I need the housing at the back of the robot's base, where power, signals and air come in. Datum: the drum's axis and the top of the floor plate.

The drum is 640 mm across and 262 high. Its cable opening faces the rear, 219 wide and 150 high. A 4 mm lid will close your housing, with its top at 262; the column turns above that. The floor plate ends 445 behind the axis.

Two flat covers go on the rear face, 383 behind the axis. The connector plate is 276 × 120, centred at 66 high, with M4 screws at ±128 across and −45, 0 and +45 in height. Fittings on its back need 220 × 80. The battery cover is 130 × 90, centred at 193 high, with screws at ±58 and ±38. A 90 × 50 board must come out with it.

Dry, dusty hall; 60 a year.

The housing needs a flat rear face for two covers, and the drum, floor plate and lid close its other sides. So it is one strip of 4 mm S235, laser cut and bent twice to a channel 300 mm wide and 258 high. The lid brings it to 262.

The width follows from the connector plate: 276 mm has to lie on the flat between two bends of 8 mm outside radius, which leaves 284. The legs run forward until their inner edges touch the drum, and the small wedge outside takes the weld.

The lower window is 236 × 96, so the fittings clear it by at least 8 mm all round. The upper one is 104 × 64 and lets the board through with 7 mm to spare. Ten M4 threads are tapped straight into the 4 mm wall, which is over five turns and enough for covers. It is painted with the base.

The model, in build123d:

```python
"""Connector box."""

import math
from collections import namedtuple
from functools import cache
from build123d import *

PITCH = {3: 0.5, 4: 0.7, 5: 0.8, 6: 1, 8: 1.25, 10: 1.5, 12: 1.75, 14: 2, 16: 2, 20: 2.5}
CLEARANCE = {3: 3.4, 4: 4.5, 5: 5.5, 6: 6.6, 8: 9, 10: 11, 12: 13.5, 16: 17}
COUNTERBORE = {8: (15, 9), 12: (20, 13)}  # across and deep, for ISO 4762 heads
COUNTERSINK = 2.24  # of the thread's diameter, ISO 10642
FLOOR_T = 25
PAD_T = 12
FLOOR_TOP = PAD_T + FLOOR_T
DRUM_D = 640
DRUM_TOP = 299
BOX_W, BOX_X, BOX_T = 300, 383, 4
PANEL_WINDOW = (236, 96)
PANEL_Z = 103
PANEL_SCREW_PITCH = (256, 45)
BATTERY_WINDOW = (104, 64)
BATTERY_SCREW_PITCH = (116, 76)
BOARD_Z = 230
LAND = 10
UP = (0, 0, 1)
REAR = (1, 0, 0)
FAR = (0, 1, 0)
UNDER = (Align.CENTER, Align.CENTER, Align.MAX)


def corners(dx, dy, x=0, y=0):
    return [(x + i * dx / 2, y + j * dy / 2) for i in (-1, 1) for j in (-1, 1)]


def row(pitch, count):
    return [pitch * (k - (count - 1) / 2) for k in range(count)]


def chord(d, y):
    """How far along x a circle of diameter d reaches at y."""
    return math.sqrt(d * d / 4 - y * y)


def face(origin, out, x_dir):
    return Plane(origin=origin, z_dir=out, x_dir=x_dir)


Holes = namedtuple("Holes", "face points kind size depth blind pitch", defaults=(False, None))


def tap_drill(holes):
    """The core hole under a thread: diameter and depth."""
    pitch = holes.pitch or PITCH[holes.size]
    return math.ceil(round(10 * (holes.size - pitch), 6)) / 10, holes.depth + 3 * pitch * holes.blind


def ream_drill(holes):
    """The hole that a reamer finishes: diameter and depth."""
    return round(holes.size - 0.2, 1), holes.depth + 0.5 * holes.blind


def drill(*sets):
    """Cuts these sets of holes in the part that is being built."""
    for holes in sets:
        d = CLEARANCE[holes.size] if holes.kind in ("counterbore", "countersink") else holes.size
        with Locations(holes.face), Locations(*holes.points):
            Cylinder(d / 2, holes.depth, align=UNDER, mode=Mode.SUBTRACT)
            if holes.kind in ("tap", "ream") and holes.blind:
                core, depth = tap_drill(holes) if holes.kind == "tap" else ream_drill(holes)
                Cylinder(core / 2, depth, align=UNDER, mode=Mode.SUBTRACT)
            if holes.kind == "counterbore":
                across, deep = COUNTERBORE[holes.size]
                Cylinder(across / 2, deep, align=UNDER, mode=Mode.SUBTRACT)
            if holes.kind == "countersink":
                r = COUNTERSINK * holes.size / 2
                Cone(d / 2, r, r - d / 2, align=UNDER, mode=Mode.SUBTRACT)


def folded(path, t, r):
    """The section of a sheet t thick whose middle follows path, bent to the inside radius r."""
    with BuildSketch() as section:
        with BuildLine():
            FilletPolyline(*path, radius=r + t / 2)
        trace(line_width=t)
    return section.sketch


DRUM_H = DRUM_TOP - FLOOR_TOP
BOX_H = DRUM_H - BOX_T
BOX_FROM = chord(DRUM_D, BOX_W / 2 - BOX_T)
PANEL_SCREWS = [(y, z) for y in row(PANEL_SCREW_PITCH[0], 2) for z in row(PANEL_SCREW_PITCH[1], 3)]
BATTERY_SCREWS = corners(*BATTERY_SCREW_PITCH)
BOX_BACK = face((BOX_X, 0, -FLOOR_TOP), REAR, FAR)
CONNECTOR_BOX_HOLES = [Holes(BOX_BACK, [(y, at + z) for at, screws in ((PANEL_Z, PANEL_SCREWS), (BOARD_Z, BATTERY_SCREWS)) for y, z in screws], "tap", 4, BOX_T)]


@cache
def make_connector_box():
    x, y = BOX_X - BOX_T / 2, (BOX_W - BOX_T) / 2
    with BuildPart() as box:
        extrude(folded([(BOX_FROM, -y), (x, -y), (x, y), (BOX_FROM, y)], BOX_T, BOX_T), BOX_H, dir=UP)
        with BuildSketch(BOX_BACK):
            for z, window in ((PANEL_Z, PANEL_WINDOW), (BOARD_Z, BATTERY_WINDOW)):
                with Locations((0, z)):
                    RectangleRounded(*window, LAND)
        extrude(amount=-BOX_T, mode=Mode.SUBTRACT)
        drill(*CONNECTOR_BOX_HOLES)
    return box.part


result = make_connector_box()
```
